At the back of a robot's elbow housing an opening 122 mm wide and 151 mm high gives access to a motor and six cable plugs. A removable lid has to close it against dust and splashes, bedded in liquid gasket. The housing's rear face is 140 mm wide with upper corners of 26 mm radius, and its walls beside the opening are 9 mm thick; each has three M4 threads, 65.5 mm from the vertical centre line, at the opening's mid-height and 52 mm above and below it. Seen from behind, an end stop of the elbow joint stands about 30 mm out of the housing round the face's lower right corner: its walls lie 71 mm from the centre line and 84 mm below the middle threads, and meet in a 26 mm radius. The lid rides on the moving arm but carries nothing; yearly need is 300.

The lid comes off whenever a plug behind it is changed, so it is one flat plate with six screws. It is laser cut from 3 mm aluminium 5052-H32, which adds little mass to a moving arm, then tumbled and painted.

At 140 × 166 mm it covers the full width of the housing's face. It overlaps the opening by 9 mm at each side and about 7 mm above and below, which gives the liquid gasket a continuous land. The corners have a 25 mm radius, 1 mm less than the housing's upper corners, so the two outlines run together. At the lower right the same radius keeps the lid 1 mm clear of the end stop, so that corner must not be made squarer.

Six 4.5 mm holes match the threads in the middle of the side walls. Each leaves 70 − 65.5 − 2.25 = 2.25 mm of metal to the plate's edge. That is narrow, but the screws only have to press the lid onto its gasket.

The part in build123d (millimetres):

```python
"""Elbow lid."""

from typing import NamedTuple
from build123d import *

class Metric(NamedTuple):
    pitch: float
    clear: float
    head: float
    socket: float
    counterbore: float


M = {3: Metric(0.5, 3.4, 5.5, 2.5, 6.5), 4: Metric(0.7, 4.5, 7, 3, 8), 5: Metric(0.8, 5.5, 8.5, 4, 10),
     6: Metric(1, 6.6, 10, 5, 11), 8: Metric(1.25, 9, 13, 6, 14), 10: Metric(1.5, 11, 16, 8, 18)}


class Bolts(NamedTuple):
    """A set of like screws: thread, length, and where they stand on their face."""
    size: int
    length: int
    spots: tuple


ELBOW_EDGE = 26
ELBOW_LID = (140, 166, 3)
ELBOW_LID_BOLTS = Bolts(4, 12, tuple((u * 65.5, v * 52) for u in (-1, 1) for v in (-1, 0, 1)))


class Flat(NamedTuple):
    """A laser-cut plate: its size, corner radius, holes as (diameter, places, length of the slot), and windows as (width, height, place)."""
    wide: float
    high: float
    thick: float
    corner: float
    holes: tuple = ()
    windows: tuple = ()


WINDOW_CORNER = 2
REAR_LID = Flat(*ELBOW_LID, ELBOW_EDGE - 1, ((M[ELBOW_LID_BOLTS.size].clear, ELBOW_LID_BOLTS.spots, 0),))
plate = REAR_LID

with BuildPart() as flat:
    with BuildSketch():
        RectangleRounded(plate.wide, plate.high, plate.corner)
        for d, spots, slot in plate.holes:
            with Locations(*spots):
                SlotCenterToCenter(slot, d, mode=Mode.SUBTRACT) if slot else Circle(d / 2, mode=Mode.SUBTRACT)
        for wide, high, spot in plate.windows:
            with Locations(spot):
                RectangleRounded(wide, high, WINDOW_CORNER, mode=Mode.SUBTRACT)
    extrude(amount=plate.thick)

result = flat.part
```
